The main part of a small four-wheel robot car for schools carries the pupils' equipment on top and the drives below. Datum: its centre, x across, front at −y; underside 63 mm above the floor.

- Four drives, each with M3 threads on 14 (x) × 16 mm (y), centred at (±57.5, ±48); screws enter from above.
- Wheel planes at x = ±100.5; tyres begin at ±84.9.
- Central payload 2 kg.
- Arduino Uno R3; holes from its corner: (13.97, 2.54), (15.24, 50.8), (66.04, 7.62), (66.04, 35.56).
- Standard servo 40 × 20 mm, M3 on 48 × 10; micro servo 23 × 12.4 mm.
- Disc horns: four M3 on a 14 mm circle.
- Two front lamps for 13 mm holes, beams near level.
- Lead plugs, 8.4 × 8.8 mm, come up from below.
- Length up to 240 mm; 25 mm floor clearance.
- Dry use by children.
- 3,000 a year.

Nearly everything asked for is a hole in a flat plate, so I use 5052-H32 sheet, laser cut and bent once. At 3,000 a year that needs no die for the openings.

The plate is 156 mm wide, which leaves 6.9 mm to each tyre, and 200 mm long. At 2.5 mm thick, 10 N a side at 100.5 mm gives about 8 MPa across the middle, where 126 mm of metal remains.

The Uno's holes lie between a 42 × 21 mm and a 25.5 × 13 mm servo opening, both with screw notches. Two crosses of 3.2 mm holes take disc horns. Three 15 mm holes pass the plugs. Drive holes are 3.4 mm, and slots and spare holes take other equipment.

The lamps need a near-vertical face, so a 109 mm lip is bent down 85° on a 2.5 mm inside radius. It ends 34 mm above the floor. Its corners have a 15 mm radius and the deck's 11 mm; tumbling removes burrs.

The part in CadQuery (millimetres):

```python
"""Deck. Perforated plate with its lip bent down; the origin is the middle of the underside."""

import cadquery as cq

WHEELBASE = 96
DECK_L, DECK_W, DECK_T, DECK_CORNER_R = 200, 156, 2.5, 11
LIP_W, LIP_L, LIP_CORNER_R, LIP_BEND_R, LIP_ANGLE = 109, 26.5, 15, 2.5, 85  # the length is from the end of the bend
LAMP_D, LAMP_PITCH, LAMP_DROP = 13, 61, 11
M3_CLOSE = 3.2
M3_CLEAR = 3.4
FOOT_X, FOOT_PITCH = 57.5, (14, 16)  # the four screws of a bracket
SPARE_PITCH = (24.5, 30)  # holes for a larger bracket, round each foot
CORNER_HOLES = (135, 180)
ACCESSORY_D, MEDIUM_D, LARGE_D = 4, 8, 15
LARGE_AT = [(45, 0), (0, 76)]  # this and the next two lists are mirrored to -x
MEDIUM_AT = [(38, -48), (32.5, -72.5)]
ACCESSORY_AT = [(70, 10.5), (70, -10.5), (42.5, -16), (42.5, -79), (7, 57.5), (0, 62.5), (0, 52.5), (0, 26.5)]
HORN_AT, HORN_R = (10.5, 35.5), 7  # two crosses for a 25T disc servo horn (four M3 on 14), and one hole between them
UNO_AT = (-41.4, -66.1)  # corner of an Arduino Uno R3, whose four M3 holes follow
UNO_HOLES = [(13.97, 2.54), (15.24, 50.8), (66.04, 7.62), (66.04, 35.56)]
CONTROLLER_AT = [(-21.5, -15.5), (-19.5, -22.5), (-19.5, -50.5), (-21.5, -63.5),  # M3 holes for other boards
                 (21.5, -15.5), (24.5, -22.5), (24.5, -37.5), (12, -39), (21.5, -63.5)]
SLOT_W = 3.2
SLOTS = [(0, 90, 87, 0), (0, -90, 87, 0), (0, -46.5, 31, 0), (34, 32.5, 22, 90), (60, 0, 23, 90),
         (60.5, 82.5, 20, -45), (60.5, -82.5, 20, 45)]
SERVO_BAYS = [(7.5, 42, 21, 48 + M3_CLOSE, M3_CLOSE, (-5, 5), 2.5),  # standard servo, 40 x 20 with M3 screws on 48 x 10
              (-77, 25.5, 13, 32.5, 2.5, (0,), 0)]  # micro servo (SG90, MG90S), 23 long and 11.8 to 12.4 wide


def both_sides(points):
    return sorted({(side * x, y) for x, y in points for side in (1, -1)})


def grid(centres, pitch):
    return [(x + i * pitch[0] / 2, y + j * pitch[1] / 2) for x, y in centres for i in (-1, 1) for j in (-1, 1)]


FEET = both_sides([(FOOT_X, -WHEELBASE / 2), (FOOT_X, WHEELBASE / 2)])
HORN_HOLES = both_sides([(HORN_AT[0] + i * HORN_R, HORN_AT[1] + j * HORN_R) for i, j in ((1, 0), (0, 1), (-1, 0), (0, -1))]
                        + [HORN_AT, (0, HORN_AT[1] + HORN_R)])
DECK_HOLES = {
    M3_CLOSE: [(UNO_AT[0] + x, UNO_AT[1] + y) for x, y in UNO_HOLES] + CONTROLLER_AT + HORN_HOLES,
    M3_CLEAR: grid(FEET, FOOT_PITCH),
    ACCESSORY_D: both_sides(ACCESSORY_AT) + grid(FEET, SPARE_PITCH) + grid([(0, 0)], CORNER_HOLES),
    MEDIUM_D: both_sides(MEDIUM_AT),
    LARGE_D: both_sides(LARGE_AT),
}
DECK_SLOTS = SLOTS + [(-x, y, length, -angle) for x, y, length, angle in SLOTS if x]


def cut_openings(deck):
    """Every hole, slot and servo bay in the deck's top."""
    for d, places in DECK_HOLES.items():
        deck = deck.pushPoints(places).circle(d / 2).cutBlind(DECK_T)
    for x, y, length, angle in DECK_SLOTS:
        deck = deck.pushPoints([(x, y)]).slot2D(length, SLOT_W, angle).cutBlind(DECK_T)
    for y, length, width, over_notches, notch_w, rows, lead_notch in SERVO_BAYS:
        deck = deck.pushPoints([(0, y)]).rect(length, width).cutBlind(DECK_T)
        if lead_notch:
            reach = length / 2 + lead_notch
            deck = deck.pushPoints([(reach / 2, y)]).rect(reach, rows[-1] - rows[0]).cutBlind(DECK_T)
        deck = deck.pushPoints([(0, y + row) for row in rows]).slot2D(over_notches, notch_w).cutBlind(DECK_T)
    return deck


plate = cq.Workplane("XY").rect(DECK_W, DECK_L).extrude(DECK_T).edges("|Z").fillet(DECK_CORNER_R)
plate = cut_openings(plate)

bend = (
    cq.Workplane("XZ", origin=(0, -DECK_L / 2, 0))
    .center(0, 0)
    .moveTo(0, DECK_T / 2)
    .rect(LIP_W, DECK_T)
    .revolve(LIP_ANGLE, (0, -LIP_BEND_R), (1, -LIP_BEND_R))
)

lip_profile = (
    cq.Sketch()
    .push([(0, -LIP_L / 2)])
    .rect(LIP_W, LIP_L)
    .reset()
    .vertices("<Y")
    .fillet(LIP_CORNER_R)
    .reset()
    .push(both_sides([(LAMP_PITCH / 2, -LAMP_DROP)]))
    .circle(LAMP_D / 2, mode="s")
    .reset()
)
lip = (
    cq.Workplane("XY", origin=(0, -DECK_L / 2, -LIP_BEND_R))
    .transformed(rotate=(LIP_ANGLE, 0, 0))
    .workplane(offset=LIP_BEND_R)
    .placeSketch(lip_profile)
    .extrude(DECK_T)
)

result = plate.union(bend).union(lip)
```
